Needed: the threaded socket by which a surveying instrument is screwed to its tripod, several times a day for years, often with grit on the screw.

It goes into the middle of an aluminium base plate 13 mm thick, which has an M24 x 1.5 thread right through and is open from above. The plate's underside, our datum, must rest on the tripod head; the insert must not. The tripod's screw is 5/8-11 UNC, comes from below and pulls the plate down. A plummet's laser beam passes down the middle.

On top of the plate lies a 2 mm spring plate with a 35 mm hole round the insert. Other parts come down to 16 mm above the datum. The insert must be replaceable with a simple tool. Yearly need: 1,000.

A tripod screw with grit on it would soon wear a thread cut in the aluminium plate, so the thread gets its own piece in stainless 303, turned from bar and passivated.

The outer M24 x 1.5 thread starts 0.5 mm above the datum, so the plate and not the insert meets the tripod head. On top, a flange of 34 x 2 mm bears on the plate and takes the screw's downward pull directly. It fits the spring plate's 35 mm hole and ends at 15 mm, 1 mm under the parts above. A relief of 21.8 mm diameter under the flange lets the thread run out and the flange seat; 3 mm of wall remains there.

The 5/8-11 thread runs through the full 14.5 mm, which also leaves the beam's way open. Two 3 mm holes in the flange, 28.4 mm apart, take a pin spanner.

The insert is tightened onto its flange with a drop of medium-strength locking compound on the outer thread, because the shape alone doesn't keep it in place. The tripod screw, driven in from below, drags it the way that it unscrews, the more so with grit, and without the compound it rises 1 mm in two thirds of a turn and meets the parts above. Both threads are degreased first, and the compound cures for a day before a tripod screw goes in. To replace it, warm it with a hot-air gun and turn it out with the spanner.

CAD program (build123d, mm):

```python
"""Tripod insert."""

import math
from collections import namedtuple
from functools import cache
from build123d import *

DOWN = (0, 0, -1)
PLATE_H = 13
TRIPOD_D = 15.875
INSERT_D = 24
INSERT_FLANGE_D = 34


def polar(r, angle):
    return r * math.cos(math.radians(angle)), r * math.sin(math.radians(angle))


def circle_of(r, count, start=0):
    return [polar(r, start + 360 * k / count) for k in range(count)]


Bore = namedtuple("Bore", "at way d depth kind pitch blind seat sink", defaults=("drill", 0, False, None, 0))
INSERT_HOLES = [Bore((*p, PLATE_H + 2), DOWN, 3, 2) for p in circle_of(14.2, 2)]  # for a pin spanner


def pilot_depth(h):
    """Depth of the full diameter that the drill leaves under a blind hole."""
    return h.depth + (2.2 * h.pitch if h.pitch else 1 if h.kind == "ream" else 0)


def hole_solid(h):
    r, lead = h.d / 2, {"drill": 0, "ream": 0.3, "bore": 0.5}[h.kind]
    mouth = ([(h.seat[0] / 2, 0), (h.seat[0] / 2, h.seat[1]), (r, h.seat[1])] if h.seat else [(h.sink / 2, 0), (r, h.sink / 2 - r)] if h.sink
             else [(r + lead, 0), (r, lead)] if lead else [(r, 0)])
    core = r - (h.pitch / 2 if h.pitch else 0.1 if h.kind == "ream" else 0)
    end = [(r, h.depth), (core, h.depth), (core, pilot_depth(h)), (0, pilot_depth(h) + 0.6 * core)] if h.blind else [(r, h.depth + 0.3), (0, h.depth + 0.3)]
    outline = Wire.make_polygon([(x, 0, z) for x, z in dict.fromkeys([(0, -0.4), (mouth[0][0], -0.4), *mouth, *end])])
    return Plane(h.at, z_dir=h.way) * Solid.revolve(Face(outline), 360, Axis.Z)


def drill(holes):
    add([hole_solid(h) for h in holes], mode=Mode.SUBTRACT)


def turn(start, outside, bore=(), edge=0.3):
    """A turned body about Z from start: steps (diameter, up to z) outside and in the bore. Every outer corner is chamfered."""
    def stair(steps):
        levels = [start, *(z for _, z in steps)]
        return [(d / 2, z) for (d, _), low, high in zip(steps, levels, levels[1:]) for z in (low, high)]
    corners, points = [Vector(p) for p in stair(outside) + stair(bore or [(0, outside[-1][1])])[::-1]], []
    for a, b, c in zip(corners[-1:] + corners, corners, corners[1:] + corners):
        size = min(edge, 0.45 * (b - a).length, 0.45 * (c - b).length)
        outer = b.X > 0 and (b - a).cross(c - b).Z > 0 and size >= 0.15
        points += [b + (a - b).normalized() * size, b + (c - b).normalized() * size] if outer else [b]
    spin([(p.X, p.Y) for p in points])


def spin(points, mode=Mode.ADD):
    with BuildSketch(Plane.XZ) as half:
        Polygon(*points, align=None)
    revolve(half.sketch, Axis.Z, mode=mode)


@cache
def insert_blank():
    """Its outer thread is locked with medium-strength compound, or the tripod screw would turn it out of the plate."""
    with BuildPart() as blank:
        turn(0.5, [(INSERT_D, PLATE_H - 2.5), (INSERT_D - 2.2, PLATE_H), (INSERT_FLANGE_D, PLATE_H + 2)], [(TRIPOD_D, PLATE_H + 2)], 0.5)
    return blank.part


with BuildPart() as insert:
    add(insert_blank())
    drill(INSERT_HOLES)

result = insert.part
```
